The free end of a ball screw whips if nothing holds it. Ours ends inside a hollow rod, which slides along it, and we want a small piece there to steady it.

The screw ends in a journal 14.97 mm across and 19 mm long, above a shoulder 25 mm across. A groove for a 1 mm circlip starts 15 mm from that shoulder. The rod's bore is 35 mm, turned but not ground. The screw turns at up to 1,030 rpm while the rod slides at up to 171 mm/s without turning. The load is only the screw's own weight and imbalance. Air must be able to pass as the rod moves. Expect a little grease, and up to 40 °C above room temperature. 240 a year.

The piece rubs on two sides: on the turning journal and along the sliding rod. Acetal suits both at this light load, and it won't score the rod's bore.

The outside is 34.5 mm in a 35 mm bore. The screw's end can then stray only 0.265 mm to a side, with the play on its journal counted in. Over 40 °C the bush grows by about 0.15 mm across, so it stays free, and air passes through the gap that is left.

Its 15 mm bore runs loose on the journal with 0.03 mm of play, so the bush need not spin against the rod. It is 15 mm long, the distance from shoulder to groove, and the circlip keeps it on. Chamfers of 1 mm on the outer edges help it into the rod at assembly. It is turned from bar in one chucking, which keeps bore and outside true to each other.

The part in CadQuery (millimetres):

```python
"""Tip bush."""

import cadquery as cq

LEAD_IN = 0.5  # the outer edges are chamfered by twice this
TIP_D = 15
TIP_BUSH_D, TIP_BUSH_L = 34.5, 15

result = (
    cq.Workplane("XY")
    .circle(TIP_BUSH_D / 2)
    .extrude(TIP_BUSH_L)
    .edges("%CIRCLE")
    .chamfer(2 * LEAD_IN)
    .faces(">Z")
    .workplane()
    .hole(TIP_D)
)
```
